Between the side plates of a robotic wheelchair, 406 mm apart, one beam has to hold the rear end in shape where the steered wheels push on it. Flat reinforcing plates are welded on its top and bottom faces near both ends, and an actuator bracket grips its front and rear faces 70 mm left of the middle. The actuator pushes along the beam with up to 1,000 N, 74 mm below the beam's axis, and each skidding rear wheel pushes sideways with 215 N at the floor, 385 mm below it; one beam is built a year, for dry use.

Everything here arrives as bending. A skidding wheel brings 215 × 0.385 = 83 N m to a beam end, and the actuator, whose rod pushes the right wheel's fork at the bracket's height, adds at most 1,000 × 0.074 = 74 N m from its bracket to the right end. Square S235 tube, 40 × 40 × 2, has a section modulus of 3,540 mm³ with its rounded corners, so even both together stay near 44 MPa.

Nothing is screwed into this beam, so a 2 mm wall is enough, and the size goes into height and width instead. Four flat faces suit the job: the reinforcing plates lie on two of them and the bracket's legs on the other two, all with plain fillet welds.

The tube is sawn square to 406 mm. Welding closes both ends, so a 4 mm hole in the middle of the underside lets the hot air out. Without it, the trapped air would blow through the last weld.

The model, in CadQuery:

```python
"""Rear beam, along z from the right side plate. y is up, so RIGHT points up here and the vent is in the underside."""

import cadquery as cq

STOUT = 2
PLATE_U = 203
BEAM_SIZE = 40


def rounded_bar(size, radius, length):
    return (
        cq.Workplane("XY")
        .rect(size, size)
        .extrude(length)
        .edges("|Z")
        .fillet(radius)
    )


def box_section(size, wall, length):
    return rounded_bar(size, wall + 1, length).cut(rounded_bar(size - 2 * wall, 1, length))


length = 2 * PLATE_U

# vent for welding
vent = cq.Workplane("XZ", origin=(0, -BEAM_SIZE / 2, PLATE_U)).circle(4 / 2).extrude(-4)

result = box_section(BEAM_SIZE, STOUT, length).cut(vent)
```
